Please design the outer leaf of a cabinet's service door. It closes an opening in a 1.52 mm steel side skin and must lie flush with it. From the opening's lower front corner, the opening is 883 mm high, with 43 mm radii at its two front corners; at the rear it runs out to the cabinet's edge at 569 mm.

The hinge pins stand 554.5 mm back and 8.5 mm behind the outer face, at 110 and 790 mm up. The rear panel begins 13 mm behind the pins, and the door opens to 115°. A welded frame behind the leaf takes the bending when people lean on it.

The lock snaps into the sheet at mid-height. Its case is 23.5 × 55.5 mm, and its tongue reaches 45 mm forward from the case's middle and should catch 12 mm of skin. 200 a year, indoors, wiped daily.

Flush with a 1.52 mm skin, and stiffened by a frame, the leaf can be the same 1.52 mm sheet. In DC01 it weighs 0.56 × 0.877 × 0.00152 × 7850 = 5.9 kg. Flat laser cutting needs no tool and leaves no folded edge in the way of the hinges.

A 3 mm gap on three sides gives a height of 877 mm and 40 mm front radii, parallel to the opening. The heel is the critical edge. It ends 8.5 mm behind the pins, so its outer corner turns on √(8.5² + 8.5²) = 12.0 mm and passes the rear panel by 1 mm. That makes the leaf 560 mm wide.

The lock's cut-out is 24 × 56 mm. Its middle lies 30 mm from the front edge: 45 mm of tongue less the 3 mm gap and the 12 mm catch.

The model, in FreeCAD:

```python
"""Upper door. x runs back from the cabinet's front, y along the height from the door's middle, and z outward from the outer face.
The opening's lower front corner lies at x = 591, y = -441.5."""

import FreeCAD as App
import Part
from FreeCAD import Vector

SHEET = 1.52  # 16 gauge skins
UPPER_DOOR = dict(front=594, low=1108, high=1985)
DOOR_HEEL_Y = 1154
DOOR_R = 40
LOCK_FROM_EDGE = 30
LOCK_CUTOUT = (24, 56)


def block(xs, ys, zs, radii):
    """A box between two values on each axis, with its upright edges rounded: one radius for each end in x."""
    shape = Part.makeBox(xs[1] - xs[0], ys[1] - ys[0], zs[1] - zs[0], Vector(xs[0], ys[0], zs[0]))
    middle = (zs[0] + zs[1]) / 2
    for x, r in zip(xs, radii):
        upright = [e for e in shape.Edges
                   if abs(e.CenterOfMass.x - x) < 1e-3 and abs(e.CenterOfMass.z - middle) < 1e-3]
        shape = shape.makeFillet(r, upright)
    return shape


def span(size, middle=0):
    return middle - size / 2, middle + size / 2


door = UPPER_DOOR

low, high = span(door["high"] - door["low"])
leaf = block((door["front"], DOOR_HEEL_Y), (low, high), (-SHEET, 0), (DOOR_R, 2))
lock = block(span(LOCK_CUTOUT[0], door["front"] + LOCK_FROM_EDGE), span(LOCK_CUTOUT[1]), (-SHEET, 0), (1, 1))

result = leaf.cut(lock)
Part.show(result)
```
